After a motor's stator is wound, each slot needs a part that closes its mouth and keeps the two coils in it apart. The slot is 75 mm long and lined with 0.25 mm film that stands out 2.5 mm at both ends; its mouth is 3.2 mm wide, the tooth shoes begin to spread behind it at 29 mm from the motor's axis, its floor lies at 44.3 mm, and the coils leave a lane of 3.3 mm between them, with their nearest wire at 30.6 mm. The part can only enter from the end, must insulate a 220 V winding at up to 130 °C and stand varnishing, and 36,000 are used a year.

Because it slides in from the end of a straight slot, the part can have one constant section. That makes it an extruded profile, cut to 80 mm, the liner's full length. Glass-filled, flame-retardant PBT insulates and keeps its shape in the hot winding.

The section is a T:

- The head laps 1.2 mm behind each shoe, over the liner's flaps. It is 5.2 mm at its widest, so it cannot fall through the 3.2 mm mouth into the rotor.
- The head ends at 30.4 mm from the axis, just short of the first wire at 30.6 mm.
- The blade is 1.2 mm thick and ends at 43.85 mm from the axis, 0.2 mm short of the liner on the slot's floor. In the 3.3 mm lane it leaves about 1 mm a side, so it passes uneven wires and still parts the two coils along their whole depth.
- Those 0.2 mm are the wedge's play between the liner's flaps and the liner on the floor. Without them, a profile only 0.1 mm too tall would jam or drag the film along. The profile's height is held within 0.1 mm, which leaves a play of 0.1 to 0.3 mm. No wire can slip through a gap that small. Pushed out by 0.2 mm, the head still clears the first wires, which lie to its sides, by 0.2 mm.

The part in CadQuery (millimetres):

```python
"""Slot wedge."""

import math
import cadquery as cq

FILM_T = 0.25
SHEET_T = 0.5
SHEETS = 150
STACK = SHEET_T * SHEETS
STATOR_BORE = 56
TEETH = 12
TOOTH_W, TOOTH_ROOT, SLOT_FLOOR, SLOT_LIP = 8.5, 29.8, 44.3, 1
SLOT_MOUTH = 3.2  # as wide as the lane between two coils, for a winding needle of 2.4
LINER_OUT, WEDGE_T, WEDGE_LAP = 2.5, 1.2, 1.2  # liners and wedges stand out of the stack at both ends, and lap behind the teeth's shoes
WEDGE_PLAY = 0.2  # between the blade and the liner on the slot's floor, so that the wedge slides in


def turned(point, angle):
    c, s = math.cos(math.radians(angle)), math.sin(math.radians(angle))
    return (point[0] * c - point[1] * s, point[0] * s + point[1] * c)


def mirrored(points):
    """Half an outline, and its mirror image about the x axis."""
    return points + [(x, -y) for x, y in reversed(points)]


LINER_L = STACK + 2 * LINER_OUT

# The slot's wall behind one tooth's shoe, set in by the liner's film
lip = cq.Vector(STATOR_BORE / 2 + SLOT_LIP, -SLOT_MOUTH / 2)
root = cq.Vector(*turned((TOOTH_ROOT, TOOTH_W / 2), -180 / TEETH))
shoe = (root - lip).normalized()
lip = lip + cq.Vector(-shoe.y, shoe.x) * FILM_T

# The head shuts the slot's mouth over the liner's two flaps, and the blade parts the slot's two coils.
tip, back = lip + shoe * WEDGE_LAP, lip.x + WEDGE_T
end = SLOT_FLOOR - FILM_T - WEDGE_PLAY
wedge_outline = mirrored([(lip.x, lip.y), (tip.x, tip.y), (back, tip.y), (back, -WEDGE_T / 2), (end, -WEDGE_T / 2)])

blade_root = cq.selectors.BoxSelector((back - 0.1, -WEDGE_T / 2 - 0.1, 0), (back + 0.1, WEDGE_T / 2 + 0.1, LINER_L))

wedge = (
    cq.Workplane("XY")
    .polyline(wedge_outline)
    .close()
    .extrude(LINER_L)
    .edges("|Z").edges(blade_root).fillet(0.6)
    .edges("|Z").edges(">X").fillet(0.4)
    .edges("|Z").edges("<Y or >Y").fillet(0.2)
)

result = wedge
```
